- Closes the bearing eye at either end of a robot's counterbalance cylinder, and keeps the bearing's outer ring seated.
- Datum: the eye's front face, 130 mm across, with four M6 threads on a 108 circle, 14 deep.
- Bearing: 90 mm outside, in an H7 bore; its outer ring's face lies 24.5 mm below the datum.
- Between cap and ring goes a shim ring 80 × 90, chosen from 0.5 to 1.0 mm at assembly.
- Inside turn a locknut 70 mm across and the pin's end, which comes up to 11.5 mm below the datum.
- The cylinder's pull is radial and stays in the eye; the cap only grips the ring.
- Grease inside, dust and water outside, 10 to 55 °C.
- 800 a year.

With the cylinder's pull kept in the eye, a light cap will do. It is turned from 6061-T6, so that flange face and spigot end come out parallel and press evenly on the ring.

The spigot is 89.94 mm outside, a sliding fit in the bearing's bore, and 23.8 mm long. With a 0.7 mm shim it reaches the outer ring at 24.5; other shims take up the tolerances of eye and bearing. Its 80 mm bore matches the shim and leaves 5 mm round the locknut.

The flange is 126 mm across, just inside the eye's edge, and 8 mm thick. That sinks four countersunk M6 heads flush, with nothing to catch a cable. The floor goes 3 mm deeper inside the spigot and still clears the pin's end by 8.5 mm. Paint covers the outside.

To grip the ring, the spigot must press before the flange seats, which can leave a hairline gap at the eye's face. Fitted dry, the cap would let water creep in there. So it goes on with a bead of silicone sealing compound under the flange, all round the spigot and inside the four screws. The screws are tightened while the compound is soft, so that it fills the gap and the spigot still presses on the ring. Water that gets past a screw's head ends in a blind thread, outside the bead. Whenever the cap has been off, both faces are cleaned and get a new bead.

The part in CadQuery (millimetres):

```python
"""Counterbalance bearing cap."""

import cadquery as cq

CLEARANCE = 6.6  # M6
SUNK_HEAD = 2.24  # ISO 10642, in diameters
SLIP = 0.06
CAP_T = 8
CAP_SCREW = 6
# one self-aligning 22210 E on the cylinder's axis, KM10
OUTER = 90
SHOULDER = 80
ROOM = 24.5
EYE = 130
CIRCLE = 108
SHIM = 0.7
CAP_FLOOR = 3


def cap_spigot():
    """It presses on the shim."""
    return ROOM - SHIM


def make_counterbalance_bearing_cap():
    """Fitted with a bead of silicone sealing compound under the flange, between spigot and screws."""
    r, spigot, inside, end = EYE / 2 - 2, (OUTER - SLIP) / 2, SHOULDER / 2, -cap_spigot()
    return (
        cq.Workplane("XZ")
        .polyline([(0, CAP_T), (r - 2, CAP_T), (r, CAP_T - 2), (r, 0), (spigot, 0), (spigot, end + 0.5), (spigot - 0.5, end), (inside, end),
                   (inside, -CAP_FLOOR), (0, -CAP_FLOOR)])
        .close()
        .revolve(360, (0, 0, 0), (0, 1, 0))
        # screw holes
        .faces(">Z")
        .workplane(origin=(0, 0, CAP_T))
        .polarArray(CIRCLE / 2, 45, 360, 4)
        .cskHole(CLEARANCE, SUNK_HEAD * CAP_SCREW, 90)
    )


result = make_counterbalance_bearing_cap()
```
